Each battery of a rover stands on a flat plate, held down by a U-shaped bracket over its top. Something must stop it sliding lengthwise and let battery, bracket and support be drawn out together.

- Battery: 151 long, 65 wide, 94 high, 2.6 kg, with 2 mm rounded bottom edges.
- Datum: battery centre, lengthwise toward the rear. The bracket's feet are 50.8 wide, centred 24 to the rear, and reach 56.25 to each side.
- Four M4 screws go down through the feet into the plate, 10 and 38 to the rear, 47.25 to each side.
- The bracket already holds the battery sideways.
- Bumps push it lengthwise with 77 N.
- From the plate to the ceiling there is 105.5 mm; the battery with its terminal covers takes 101.
- Dry outdoor use; 50 a year.

The tray is a cross cut by laser from 1.52 mm 5052-H32, with one lip bent up at each end. Two bends are all it needs, and the thin sheet leaves about 3 mm above the terminal covers.

The lips stand 152.5 mm apart inside, so the 151 mm battery has 0.75 mm of play at each end. They rise to 14 mm. If the whole 77 N acted at a lip's top edge, 12.5 mm above the floor, it would bend with 0.96 N m: about 42 MPa on a 60 x 1.52 mm section, well within this alloy.

The cross's arms, 50.8 mm wide and 112.5 mm over both, lie under the bracket's feet. Their four 5 mm holes share the bracket's screws, so no extra fasteners are needed, and all three pieces slide out together. The floor and its lips are 60 mm wide, less than the battery, so they don't stick out past its sides; the bracket's legs stand on the arms.

The model, in OpenSCAD:

```openscad
// Battery tray.

$fn = 96;

THIN = 1.52;
BAR_T = 2;  // flat bar for the battery brackets
BAR_W = 50.8;
FOOT_HOLE = 5;  // M4 through a bent foot
HAND_R = 3;  // corners that a hand meets
STRAP_R = 2;
STRAP_PLAY = 0.75;
STRAP_SCREWS = 14;
BATTERY_L = 151;
BATTERY_W = 65;
BRACKET_Y = 24;
TRAY_LIP = 14;
TRAY_W = 60;
BRACKET_FOOT = 22;
BRACKET_SCREW = 13;
BRACKET_LEG = BATTERY_W / 2 + STRAP_PLAY + BAR_T / 2;
TRAY_END = BATTERY_L / 2 + STRAP_PLAY + THIN / 2;
eps = 0.1;

// A rectangle with its lower corners at the centres of the bends.
module bend_centres() {
    x = TRAY_END - THIN / 2 - STRAP_R;
    translate([-x, THIN + STRAP_R])
        square([2 * x, 2 * TRAY_LIP]);
}

// The bent sheet seen from the side, with lips that run on past their height.
module tray_profile() {
    difference() {
        offset(r = STRAP_R + THIN) bend_centres();
        offset(r = STRAP_R) bend_centres();
    }
}

// The tray seen from its end, with round corners on the lip.
module lip_outline() {
    hull() {
        translate([-TRAY_W / 2, -1])
            square([TRAY_W, 1]);
        for (side = [-1, 1])
            translate([side * (TRAY_W / 2 - HAND_R), TRAY_LIP - HAND_R])
                circle(HAND_R);
    }
}

module bent_strip() {
    intersection() {
        rotate([90, 0, 0])
            linear_extrude(TRAY_W + 2 * eps, center = true)
                tray_profile();
        rotate([90, 0, 90])
            linear_extrude(2 * (TRAY_END + THIN), center = true)
                lip_outline();
    }
}

// The part of the tray that lies under the bracket's feet.
module tray_wings() {
    translate([BRACKET_Y, 0])
        difference() {
            offset(r = HAND_R)
                square([BAR_W - 2 * HAND_R, 2 * (BRACKET_LEG + BRACKET_FOOT - HAND_R)], center = true);
            for (sx = [-1, 1], sy = [-1, 1])
                translate([sx * STRAP_SCREWS, sy * (BRACKET_LEG + BRACKET_SCREW)])
                    circle(FOOT_HOLE / 2);
        }
}

union() {
    bent_strip();
    linear_extrude(THIN) tray_wings();
}
```
